The underside of a drone's controller drum needs a lid that also cools the electronics. Zero is the lid's outer face, z up into the drum, y towards the arm.

It drops into a recess 68 mm across and 4.4 mm deep. M3 threads are at radius 30, on the diagonals, in bosses of 3.7 mm radius. A 2 mm gasket seals on the recess's ledge and should be squeezed by a fifth. Six transistors, within x ±12 and y -3.5 to 10.5, have their faces at z 5.5; a soft pad, 26 x 23 x 2.5 mm, should be squeezed to 1.7 mm between them and the lid. Capacitors reach down to z 3.45 beyond x ±17.4. A lamp lens, 22.6 x 10.4 mm with a flange 0.8 mm wide and thick, is bonded in from inside, centred at y -24.5.

Heat: about 13 W, in the propeller's wash. Rain. 5,000 a year.

Pins and ribs in this number are cheap only if they are cast, so the lid is die-cast in A380, with the pad's seat and the screw holes machined. Straight walls would drag in the die, so the ribs, the block's outer wall, the lamp's raised sector and its gussets, the collars and the pockets for the screw heads have 2° of draft, as the slots have. The collars are 5 mm across at the top and the pockets 5.8 mm at the floor, and both widen from there.

The plate is 1.6 mm thick. Its middle is a block that rises to z 3.8, which leaves the pad its 1.7 mm, with a 0.4 mm fence to keep the pad in place. Two flats on the block clear the capacitors. Outside, seven slots crossed by four leave cooling pins 4.6 mm tall, with 1.4 mm of metal between slot floor and pad. Radial ribs carry heat to the rim.

The gasket's land is at z 2.8, so 1.6 mm remains for 2 mm of rubber. Collars at the screws reach z 4.4 and meet the bosses, so tightening can't crush it further. At 0.4 N m a screw pulls with about 670 N, or 63 MPa on a collar. The lens sits on a step at z 1, so it can't fall out.

CAD program (FreeCAD, mm):

```python
"""Cover."""

import math
import FreeCAD as App
import Part
from FreeCAD import Vector

M3_CLEAR = 3.4
DRAFT = 1
CORE_DRAFT = 2
RECESS_R, RECESS_DEEP = 34, 4.4
COVER_SCREW_R = 30
BOSS_R = 3.7
BOARD_LEVEL = 6.5
CAST_PLAY = 0.2
COVER_R, COVER_WALL, COVER_RIM, COLLAR_R = RECESS_R - CAST_PLAY, 1.6, 2.8, 2.5
HEAD_SPOT, HEAD_SUNK = 5.8, 1.8
SINK_R, SINK_PROUD, SLOT_FLOOR = 18.75, 2.2, 2.4
SLOT_W, SLOT_PITCH, SLOT_LENGTHS = 3.1, 4.35, (22.3, 29, 33.3, 34.4, 33.3, 29, 22.3)
CROSS_SLOTS, CROSS_PITCH = 4, 6.3
RIBS, RIB_W, RIB_HIGH, RIB_END, RIB_ROUND = 24, 1.1, 1.8, 32.8, 2.25
LAMP_Y, LAMP_SECTOR, LAMP_SECTOR_R, GUSSET_END = -24.5, 60, 31.8, 33.5
LENS = (22.6, 10.4)
LENS_FLANGE = 0.8
LENS_SEAT = 1
SINK_FLATS, THERMAL_SEAT, PAD_FENCE, PAD_PLAY = 33.2, 3.8, 0.4, 0.3
THERMAL_PAD = (26, 23)
PAD_CORNER = 3.5
GASKET_IN = 32.4
GASKET_LIP, GASKET_LIP_TOP, EYE_PLAY = 1, 4.2, 0.3

ORIGIN, Z_AXIS = Vector(0, 0, 0), Vector(0, 0, 1)


def polar(r, angle):
    return r * math.cos(math.radians(angle)), r * math.sin(math.radians(angle))


def lean(height, angle):
    return height * math.tan(math.radians(angle))


def bolt_circle(r, start=0):
    return [polar(r, start + 90 * k) for k in range(4)]


COVER_SCREWS = bolt_circle(COVER_SCREW_R, 45)


def polygon_face(points):
    return Part.Face(Part.makePolygon(points + points[:1]))


def turned(*points, arc=360):
    """The solid of revolution of an outline of (radius, height)."""
    return polygon_face([Vector(r, 0, z) for r, z in points]).revolve(ORIGIN, Z_AXIS, arc)


def between_spokes(r_out, angle, width, corner, z):
    """The outline of the opening between two spokes, at angle / 2 to each side of the x axis."""
    c, s = polar(1, angle / 2)
    centre = (width / 2 + corner) / s
    inner = Vector(centre - corner * s, corner * c, z)
    outer = Vector(r_out * c + width / 2 * s, r_out * s - width / 2 * c, z)
    inner_low, outer_low = Vector(inner.x, -inner.y, z), Vector(outer.x, -outer.y, z)
    return Part.Wire([
        Part.Arc(inner, Vector(centre - corner, 0, z), inner_low).toShape(),
        Part.LineSegment(inner_low, outer_low).toShape(),
        Part.LineSegment(outer_low, outer).toShape(),
        Part.LineSegment(outer, inner).toShape(),
    ])


def slot_outline(length, width, z):
    x, r = (length - width) / 2, width / 2
    return Part.Wire([
        Part.LineSegment(Vector(-x, -r, z), Vector(x, -r, z)).toShape(),
        Part.Arc(Vector(x, -r, z), Vector(x + r, 0, z), Vector(x, r, z)).toShape(),
        Part.LineSegment(Vector(x, r, z), Vector(-x, r, z)).toShape(),
        Part.Arc(Vector(-x, r, z), Vector(-x - r, 0, z), Vector(-x, -r, z)).toShape(),
    ])


def drafted_slot(length, width, height, angle):
    """A slot along x that narrows upwards, or widens if the angle is negative."""
    less = 2 * lean(height, angle)
    return Part.makeLoft([slot_outline(length, width, 0), slot_outline(length - less, width - less, height)], True, True)


def pad_pocket():
    length, width = (size + 2 * PAD_PLAY for size in THERMAL_PAD)
    pocket = Part.makeBox(length, width, PAD_FENCE, Vector(-length / 2, -width / 2, THERMAL_SEAT))
    upright = [e for e in pocket.Edges if e.BoundBox.ZLength > PAD_FENCE / 2]
    return pocket.makeFillet(PAD_CORNER + PAD_PLAY, upright)


def cover_rim():
    """The plate and its rim: the gasket's land, and the lip that keeps it there, with an eye at each screw."""
    foot, high = lean(GASKET_LIP_TOP, DRAFT), GASKET_LIP_TOP - COVER_RIM
    lip, eye, top = GASKET_IN - GASKET_LIP, BOSS_R + EYE_PLAY, lean(high, DRAFT)
    rim = turned((0, 0), (COVER_R, 0), (COVER_R, GASKET_LIP_TOP), (lip, GASKET_LIP_TOP), (lip - foot, COVER_WALL), (0, COVER_WALL))
    rim = rim.multiFuse([Part.makeCone(eye + GASKET_LIP + foot, eye + GASKET_LIP, GASKET_LIP_TOP, Vector(x, y, 0))
                         for x, y in COVER_SCREWS]).removeSplitter()
    rim = rim.common(turned((0, 0), (COVER_R, 0), (COVER_R - lean(COVER_RIM, DRAFT), COVER_RIM), (GASKET_IN, COVER_RIM),
                            (GASKET_IN - top, GASKET_LIP_TOP), (0, GASKET_LIP_TOP)))
    rim = rim.cut([Part.makeCone(eye, eye + top, high, Vector(x, y, COVER_RIM)) for x, y in COVER_SCREWS])
    return rim.removeSplitter()


def cover_casting():
    foot = lean(SINK_PROUD, CORE_DRAFT)  # what the draft adds to an outside wall where it meets the plate

    # Radial ribs, sloping from the heat sink to the rim; three of them rise to gussets behind the lamp
    ribs = turned((0, 0), (0, -RIB_HIGH), (SINK_R + 0.5, -RIB_HIGH), (RIB_END, -0.5), (RIB_END + lean(0.5, CORE_DRAFT), 0))
    gussets = turned((LAMP_SECTOR_R - 0.2, 0), (LAMP_SECTOR_R - 0.2, -SINK_PROUD), (GUSSET_END, -0.6),
                     (GUSSET_END + lean(0.6, CORE_DRAFT), 0), arc=3 * 360 / RIBS)
    ribs = ribs.fuse(gussets.rotated(ORIGIN, Z_AXIS, 270 - 1.5 * 360 / RIBS)).removeSplitter()
    gap = Part.makeLoft([
        between_spokes(COVER_R + 5, 360 / RIBS, RIB_W, RIB_ROUND, -SINK_PROUD),
        between_spokes(COVER_R + 5, 360 / RIBS, RIB_W + 2 * foot, RIB_ROUND - foot, 0),
    ], True, True)
    ribs = ribs.cut([gap.rotated(ORIGIN, Z_AXIS, (k + 0.5) * 360 / RIBS) for k in range(RIBS)])

    sink = Part.makeCone(SINK_R, SINK_R + foot, SINK_PROUD, Vector(0, 0, -SINK_PROUD))

    # Inside, the heat sink has two flats that clear the capacitors
    high = THERMAL_SEAT + PAD_FENCE
    inside_r, half, less = SINK_R + lean(THERMAL_SEAT, CORE_DRAFT), SINK_FLATS / 2, lean(high, CORE_DRAFT)
    flats = polygon_face([Vector(x, -COVER_R, z) for x, z in ((-half, 0), (half, 0), (half - less, high), (less - half, high))])
    inside = Part.makeCone(inside_r, inside_r - less, high).common(flats.extrude(Vector(0, 2 * COVER_R, 0)))

    # Raised sector for the lamp, wide enough to take in the ribs at its sides
    corners = [Vector(0, 1.5 * RIB_W, 0)]
    for s in (-1, 1):
        x, y = polar(2 * COVER_R, 270 + s * LAMP_SECTOR / 2)
        corners.append(Vector(x, y + 1.5 * RIB_W, 0))
    # Sloping the extrusion away from the tip drafts both sides
    slope = Vector(0, -foot / math.sin(math.radians(LAMP_SECTOR / 2)), -SINK_PROUD)
    sector = Part.makeCone(LAMP_SECTOR_R, LAMP_SECTOR_R + foot, SINK_PROUD, Vector(0, 0, -SINK_PROUD))
    sector = sector.common(polygon_face(corners).extrude(slope))

    # Collars limit the gasket's squeeze
    collars = [Part.makeCone(COLLAR_R + lean(RECESS_DEEP, CORE_DRAFT), COLLAR_R, RECESS_DEEP, Vector(x, y, 0))
               for x, y in COVER_SCREWS]
    cover = cover_rim().multiFuse([ribs, sink, inside, sector] + collars).removeSplitter()

    # Slots and cross slots leave the cooling pins
    deep = SINK_PROUD + SLOT_FLOOR
    slots = []
    for k, length in enumerate(SLOT_LENGTHS):
        slot = drafted_slot(length, SLOT_W, deep, CORE_DRAFT).rotated(ORIGIN, Z_AXIS, 90)
        slots.append(slot.translated(Vector((k - len(SLOT_LENGTHS) // 2) * SLOT_PITCH, 0, -SINK_PROUD)))
    cross_length = (len(SLOT_LENGTHS) - 1) * SLOT_PITCH
    half, less = SLOT_W / 2, lean(deep, CORE_DRAFT)
    for k in range(CROSS_SLOTS):
        y = (k - (CROSS_SLOTS - 1) / 2) * CROSS_PITCH
        section = polygon_face([
            Vector(-cross_length / 2, y - half, -SINK_PROUD),
            Vector(-cross_length / 2, y + half, -SINK_PROUD),
            Vector(-cross_length / 2, y + half - less, SLOT_FLOOR),
            Vector(-cross_length / 2, y - half + less, SLOT_FLOOR),
        ])
        slots.append(section.extrude(Vector(cross_length, 0, 0)))
    cover = cover.cut(slots[0].multiFuse(slots[1:]).removeSplitter())

    high = HEAD_SUNK + SINK_PROUD
    cover = cover.cut([Part.makeCone(HEAD_SPOT / 2 + lean(high, CORE_DRAFT), HEAD_SPOT / 2, high, Vector(x, y, -SINK_PROUD))
                       for x, y in COVER_SCREWS])

    # Window and seat of the lens
    for z, more in ((-SINK_PROUD, 2 * CAST_PLAY), (LENS_SEAT, 2 * (LENS_FLANGE + CAST_PLAY))):
        opening = drafted_slot(LENS[0] + more, LENS[1] + more, BOARD_LEVEL, -DRAFT)
        cover = cover.cut(opening.translated(Vector(0, LAMP_Y, z)))
    return cover.removeSplitter()


cover = cover_casting().cut(pad_pocket())
cover = cover.cut([Part.makeCylinder(M3_CLEAR / 2, SINK_PROUD + RECESS_DEEP + 2, Vector(x, y, -SINK_PROUD - 1))
                   for x, y in COVER_SCREWS])

result = cover.removeSplitter()
Part.show(result)
```
